- Clamps the front bearing of a servo motor in its flange and carries the shaft's oil seal. 6,000 a year.
- Datum: the motor's mounting face; minus is into the motor.
- Flange: a recess 108 mm across with its floor at −4.7, four M4 threads in it on a 94 mm circle, then an 85 mm bore.
- Bearing: outer ring 85 mm, front face at −9. Only the ring outside 75 mm diameter may be touched.
- Seal: 62 mm outside, 7 mm wide, for a 45 mm shaft.
- A circlip turns with the shaft, sweeping 55 mm diameter up to −7.25.
- Nothing may stand beyond +3.2.
- Pull on the bearing: 740 N forwards.
- Oil and coolant reach the front and mustn't pass round the outside.

The clamp has to land on the bearing, not on the flange. The spigot therefore ends at −9, while the plate stops at −4.5, 0.2 mm short of the recess floor. Four M4 screws at 1.2 N m give about 6,000 N against the 740 N pull.

The seal's back rests on a step at −6.5, which is 0.75 mm clear of the circlip. The lip behind that step has a 58 mm bore, so the circlip turns freely inside it.

A groove in the spigot takes an 81 x 1.5 O-ring, stretched by 2 %, to seal the 85 mm bore.

Die-cast A380 suits a piece with this many steps. Eight pockets in the 7 mm rim and a ring groove behind the dish leave about 3.5 mm of metal there, so the casting cools evenly. The screws stand in the solid parts between pockets, with their heads sunk. Only the spigot, its shoulder, the O-ring groove and the seal's seat are turned.

The part in build123d (millimetres):

```python
"""Bearing retainer."""

import math
from build123d import *

CLEAR = {2: 2.2, 3: 3.4, 4: 4.5, 5: 5.5, 6: 6.6, 10: 11.0}
DIE_STOCK = 0.5


def polar(radius, angle):
    return radius * math.cos(math.radians(angle)), radius * math.sin(math.radians(angle))


def ring_of(radius, count, first=0):
    return [polar(radius, first + 360 * k / count) for k in range(count)]


RECESS_DEEP = 4.7
FRONT_BEARING, FRONT_BEARING_Z = (45, 85, 19, 57, 75), -28  # 6209
OIL_SEAL = (45, 62, 7)
SEAL_FLOOR = -6.5  # the step that the seal's back lies on, clear of the turning circlip
RETAINER_R, RETAINER_FACE, RETAINER_DISH_R = 52.5, 2.5, 37
RETAINER_UNDER = 0.2 - RECESS_DEEP  # stands clear of the flange, so that its screws, at 1.2 N m, clamp the bearing
RETAINER_HOLES = ring_of(47, 4, 45)
RETAINER_BORE = 8
RETAINER_SINK = 4.2
POCKET_R, POCKET_ARC, POCKET_OFF, POCKET_DEEP = (41, 49), 27, 19, 3.5
RETAINER_GROOVE, RETAINER_GROOVE_R = (-5.9, -7.9), 41.35  # stretches an O-ring 81 x 1.5 by 2 %


def half_section(contour):
    """A third figure rounds its corner."""
    with BuildSketch(Plane.XZ) as section:
        Polygon(*[corner[:2] for corner in contour], align=None)
        for r, z, radius in (corner for corner in contour if len(corner) == 3):
            fillet(section.vertices().sort_by_distance((r, z))[0], radius)
    return section.sketch


def beyond(contour, z):
    """What a turning tool takes off: all between a contour and the plane at z."""
    return half_section([*contour, (contour[-1][0], z), (contour[0][0], z)])


def tube_section(inner, outer, z0, z1):
    return half_section([(inner, z0), (outer, z0), (outer, z1), (inner, z1)])


def face_up(z):
    return Location((0, 0, z))


RETAINER_END, RETAINER_SPIGOT_R, SEAL_LIP_R = FRONT_BEARING_Z + FRONT_BEARING[2], FRONT_BEARING[1] / 2 - 0.03, 29
RETAINER_BACK = [(RETAINER_R + 1, RETAINER_UNDER), (RETAINER_SPIGOT_R, RETAINER_UNDER), (RETAINER_SPIGOT_R, RETAINER_END + 0.4), (RETAINER_SPIGOT_R - 0.4, RETAINER_END), (37, RETAINER_END)]
RETAINER_SEAT = [(OIL_SEAL[1] / 2 + 0.6, 1), (OIL_SEAL[1] / 2, 0), (OIL_SEAL[1] / 2, SEAL_FLOOR), (SEAL_LIP_R - 1, SEAL_FLOOR)]


def pocket_outline():
    with BuildSketch() as pocket:
        Circle(POCKET_R[1])
        Circle(POCKET_R[0], mode=Mode.SUBTRACT)
        Polygon((0, 0), polar(60, -POCKET_ARC / 2), polar(60, POCKET_ARC / 2), align=None, mode=Mode.INTERSECT)
        fillet(pocket.vertices(), 2)
    return pocket.sketch


def retainer_casting():
    back, end = RETAINER_UNDER - DIE_STOCK, RETAINER_END - DIE_STOCK
    with BuildPart() as casting:
        # Plate with a dished middle; behind it the spigot and the seal's collar
        revolve(half_section([(RETAINER_R, back), (RETAINER_R - 0.3, RETAINER_FACE - 0.5), (RETAINER_R - 0.8, RETAINER_FACE), (RETAINER_DISH_R + 1, RETAINER_FACE),
                              (RETAINER_DISH_R - 1, 0.5, 1), (30.7, 0.5), (30.3, SEAL_FLOOR + DIE_STOCK), (SEAL_LIP_R, SEAL_FLOOR + DIE_STOCK), (SEAL_LIP_R + 0.1, -8.4),
                              (33.8, -8.4), (34.2, -3, 1), (38, -3, 1), (38.4, end), (42.9, end), (43.1, back)]), Axis.Z)
        with BuildSketch(Plane.XY.offset(RETAINER_FACE)):
            for quarter in range(0, 360, 90):
                for side in (-1, 1):
                    add(pocket_outline(), rotation=quarter + side * POCKET_OFF)
        extrude(amount=-POCKET_DEEP, taper=10, mode=Mode.SUBTRACT)
    return casting.part


with BuildPart() as retainer:
    add(retainer_casting())
    revolve(beyond(RETAINER_BACK, -15), Axis.Z, mode=Mode.SUBTRACT)
    revolve(beyond(RETAINER_SEAT, 5), Axis.Z, mode=Mode.SUBTRACT)
    revolve(tube_section(RETAINER_GROOVE_R, 44, *RETAINER_GROOVE), Axis.Z, mode=Mode.SUBTRACT)
    with Locations(face_up(RETAINER_FACE)), Locations(*RETAINER_HOLES):
        CounterBoreHole(CLEAR[4] / 2, RETAINER_BORE / 2, RETAINER_SINK)

result = retainer.part
```
